The satellite receiver of a small aircraft sits in the nose, under a plastic dome and above the flight controller. It needs something to stand on.

Datum: the receiver's centre, seen from above; y toward the tail.

- Receiver: 50 mm across, 32 g, flat self-adhesive base. It contains a compass, so the part must not be magnetic.
- Supports: three hexagon posts, 5.5 across flats, with M3 threads in their tops, at x = ±31, y = -4 and at x = 0, y = -31. M3 x 8 screws with 5.7 heads go in from above.
- The flight controller's top is 17 mm below the posts' tops.
- The shelf must lift off when its screws are out.
- 500 a year.

The receiver weighs next to nothing, so this is a flat plate shaped by what it touches. I cut it by laser from 1.5 mm 5052 sheet: it isn't magnetic, needs no bend, and is only deburred afterwards.

The middle is a 56 mm disc, 3 mm larger all round than the receiver, so the adhesive base is supported to its edge and can be placed by eye. Three ears of 6 mm radius reach out over the posts. Each covers its post and the screw's head, and joins the disc over a neck about 9.5 mm wide.

The holes are 3.4 mm, which takes up small errors between the three posts. Through a 1.5 mm plate the M3 x 8 screws have 6.5 mm in the posts.

The heads lie outside the receiver's 50 mm circle, so shelf and receiver come off together without breaking the adhesive. The underside is plain and leaves the whole 17 mm above the flight controller free.

CAD program (CadQuery, mm):

```python
"""Receiver shelf. The receiver's centre is at x = 0, y = -175, with y toward the tail; the underside is at z = 0."""

import cadquery as cq

CLEAR = {2: 2.4, 2.2: 2.3, 2.5: 2.9, 2.9: 3.2, 3: 3.4, 4: 4.5, 5: 5.3}  # clearance holes
DOME_Y = -175
SHEET = 1.5
BELLY_POSTS = ((-31, -179), (31, -179))
NOSE_POST = (0, -206)
POSTS = (*BELLY_POSTS, NOSE_POST)
RECEIVER_D = 50

result = (
    cq.Workplane("XY")
    .pushPoints([(0, DOME_Y)])
    .circle(RECEIVER_D / 2 + 3)
    .extrude(SHEET)
    .pushPoints(POSTS)
    .circle(6)
    .extrude(SHEET)
    .pushPoints(POSTS)
    .circle(CLEAR[3] / 2)
    .cutBlind(SHEET)
)
```
